- **Job:** outer ring of a drone motor's rotor. It holds the magnets and closes their magnetic circuit.
- **Datum:** the motor's mounting face, heights upward.
- **Magnets:** fourteen arcs of 21°, from 9 to 23 mm high, 18.30 mm inner and 20.07 mm outer radius, bonded in. Field in the air gap: about 1.17 T.
- **Rotor top:** an aluminium piece with a 40.28 mm spigot and a shoulder facing down at 24.5 mm. The ring must stay on it without glue.
- **Below:** the motor's feet reach up to 5 mm, and its three leads, which pass out under the ring, up to 6.35 mm. Both must stay clear.
- **Running:** 12,000 rpm, 0.5 N m at peak. Weight at this radius slows the motor's response.
- **Surroundings:** open air, damp grass.
- **Need:** 1,200 a year.

The ring must be magnetic, so it is mild steel S235, turned from thick tube and painted against rust. The bore and the top face are masked: a coat of paint there would fill the 0.03 mm left for the magnets' glue and spoil the press. The glue, spread over the whole bore below the spigot, keeps rust off there.

Flux sets the wall. Half of each magnet's flux turns through the ring: 1.17 T × 3.35 mm × 14 mm, spread over 1.9 × 16 mm, is 1.8 T before the losses at the stator's slots. That is at the knee of mild steel. More wall would add weight at the worst radius, so I stop there, with no reserve.

The bore is 40.2 mm. That leaves 0.03 mm for the magnets' glue and 0.08 mm of press on the spigot. The outside is then 44 mm.

The ring is 16 mm high, from 8.5 to 24.5 mm. It covers the magnets with a little over at both ends, seats on the shoulder and clears the feet by 3.5 mm and the leads by 2.15 mm. A 0.3 mm chamfer in the upper bore starts the press straight.

The model, in CadQuery:

```python
"""Flux ring."""

import cadquery as cq

LEAD_IN = 0.3
BELL_D, RING_Z, RING_H = 44, 8.5, 16
RING_BORE = 40.2  # leaves the iron that carries the magnets' flux

ring = (
    cq.Workplane("XY", origin=(0, 0, RING_Z))
    .circle(BELL_D / 2)
    .circle(RING_BORE / 2)
    .extrude(RING_H)
)

# The chamfer at the mouth of the bore
ring = ring.faces(">Z").edges(cq.selectors.RadiusNthSelector(0)).chamfer(LEAD_IN)

result = ring
```
